In a cell washer this carrier raises and lowers 96 pistons by 17 mm. The pistons hang in a removable head, which slides in from the front. 200 a year.

Datum: middle of the head's field of nozzles, 5.5 mm in front of the middle of its outline; X right, Y to the rear.
- Head: 104 mm wide, from Y -65 to 76. Its side grooves are 4.1 mm high and reach in to X ±48.
- Four guide bushings at (±90, ±66): body 12 mm, flange screws 10 mm either side in X.
- Two motors on top at (98, 30) and (-98, -30): pilot 10 mm, ears 24.75 mm out on the diagonal toward the middle. Each pushes with up to 70 N.
- Two other motors move past at (98, -30) and (-98, 30), within X 75 to 121 and 23 mm either side of their centres in Y.
- A locking bar lies across the front of the head, with its screws at (±60, -71.5).
- A sensor flag is fixed at (58, 87) and (65, 87).
- Room: X ±128, Y -82 to 112, but only to Y 95 at X 35 to 65, where the flag's sensor stands on its mast.

The head enters from the front, so the carrier is a fork, closed only by a 16 mm bar behind the head. Along its mouth the 8 mm plate is milled down to 4 mm tongues, which fill the head's grooves with 0.1 mm to spare. Their front ends are bevelled above and below, to find the grooves.

Two diagonally opposite bays are cut back from X 72 outward, and the other motors pass there. Narrow strips remain in front of one and behind the other for the bushings.

I mill it from aluminium 6061, for low moving weight. A motor's 70 N acts 26 mm outside the arm, on a section 76 mm wide: 1,820 / 811 = 2.2 MPa. So 8 mm is chosen for stiffness and for the length of bushing seats and threads.

The bushing seats are reamed to 12.02 mm in one setting, since four rods forgive little. The front is lowered too, so that the locking bar lies sunk.

The part in CadQuery (millimetres):

```python
"""Aspirate carrier."""

from math import cos, radians, sin
import cadquery as cq

LEAD_IN = 0.4
PLATE_T = 8
GUIDE_X = 90
GUIDE_Y = 66
GUIDES = [(GUIDE_X, -GUIDE_Y), (-GUIDE_X, GUIDE_Y), (-GUIDE_X, -GUIDE_Y), (GUIDE_X, GUIDE_Y)]
BUSH_D = 12
BUSH_HOLE = 10
BUSH_SCREWS = [(x + k * BUSH_HOLE, y) for x, y in GUIDES for k in (1, -1)]
CAN_X = 98
CAN_Y = 30
CAN_EAR = 24.75
CAN_PILOT = 10
ASPIRATE_CANS = [(CAN_X, CAN_Y, 225), (-CAN_X, -CAN_Y, 45)]
CARRIER_WING, CARRIER_BOSS, CARRIER_BAR, TONGUE = (122, 55), (106, 78), (72, 92), 4
LATCH_X = 60
LATCH_W = 13
TONGUE_LEAD = 1.5
MAST_X = 50
FLAG_Y = 82
FLAG_HOLES = [(8, 5), (15, 5)]
HEAD_X = 52
HEAD_FRONT = -65
HEAD_REAR = 76
GROOVE_X = 48
UP = (0, 0, 1)
DOWN = (0, 0, -1)
RIGHT = (1, 0, 0)


def shifted(at, spots):
    return [(at[0] + u, at[1] + v) for u, v in spots]


def ears(cans):
    return [(x + k * CAN_EAR * cos(radians(a)), y + k * CAN_EAR * sin(radians(a))) for x, y, a in cans for k in (1, -1)]


def patch(u0, u1, v0, v1, z=0):
    """A block of the plate's thickness, standing on z."""
    return cq.Workplane("XY", origin=((u0 + u1) / 2, (v0 + v1) / 2, z)).rect(u1 - u0, v1 - v0).extrude(PLATE_T)


def drill(body, points, d):
    """Holes through the plate."""
    return body.faces(">Z").workplane(origin=(0, 0, 0)).pushPoints(points).hole(d)


LATCH_Y = HEAD_FRONT - LATCH_W / 2
TONGUE_Y, TONGUE_BEVELS = -CARRIER_BOSS[1] - 1, (56, 60)  # the bevels' line, and how far to each side they reach, above and below

# The fork: the head slides onto its tongues from the front.
plate = (
    cq.Workplane("XY")
    .rect(2 * CARRIER_WING[0], 2 * CARRIER_WING[1])
    .extrude(PLATE_T)
    .union(patch(-CARRIER_BOSS[0], CARRIER_BOSS[0], -CARRIER_BOSS[1], CARRIER_BOSS[1]))
    .union(patch(-CARRIER_BAR[0], CARRIER_BAR[0], 0, CARRIER_BAR[1]))
    # room for the two motors that move past
    .cut(patch(72, 130, -CARRIER_WING[1], 2))
    .cut(patch(-130, -72, -2, CARRIER_WING[1]))
    .edges("|Z")
    .fillet(5)
)

# The mouth, flared at the front and relieved in its rear corners
mouth = GROOVE_X + 0.1
front = -CARRIER_BOSS[1]
plate = plate.cut(
    cq.Workplane("XY")
    .moveTo(-mouth - 1, front)
    .lineTo(mouth + 1, front)
    .lineTo(mouth, front + 1)
    .lineTo(mouth, HEAD_REAR)
    .threePointArc((mouth - 4, HEAD_REAR + 4), (mouth - 8, HEAD_REAR))
    .lineTo(-mouth + 8, HEAD_REAR)
    .threePointArc((-mouth + 4, HEAD_REAR + 4), (-mouth, HEAD_REAR))
    .lineTo(-mouth, front + 1)
    .close()
    .extrude(PLATE_T)
)

# Reamed seats through the plate, led in from both faces
plate = drill(plate, GUIDES, BUSH_D + 0.02)
plate = drill(plate, [c[:2] for c in ASPIRATE_CANS], CAN_PILOT + 0.1)
plate = (
    plate.edges("%CIRCLE")
    .filter(lambda e: e.IsClosed() and e.radius() > CAN_PILOT / 2)
    .chamfer(LEAD_IN)
)

latches = [(LATCH_X, LATCH_Y), (-LATCH_X, LATCH_Y)]
flag = shifted((MAST_X, FLAG_Y), FLAG_HOLES)
plate = drill(plate, latches + flag + BUSH_SCREWS + ears(ASPIRATE_CANS), 3)

# The tongues
plate = plate.cut(patch(-HEAD_X - 0.4, HEAD_X + 0.4, -100, HEAD_REAR + 5, TONGUE).edges("|Z").fillet(4))
plate = plate.cut(patch(-70, 70, -100, HEAD_FRONT + 2, TONGUE).edges("|Z").fillet(4))

for height, way, half in zip((TONGUE, 0), (DOWN, UP), TONGUE_BEVELS):  # the tongues' ends are bevelled above and below, to find the head's grooves
    width = 2 * (TONGUE_LEAD + 1)
    plate = plate.cut(
        cq.Workplane(cq.Plane((0, TONGUE_Y, height), RIGHT, way))
        .slot2D(2 * half + width, width)
        .extrude(TONGUE_LEAD + 0.2, taper=45)
    )

result = plate
```
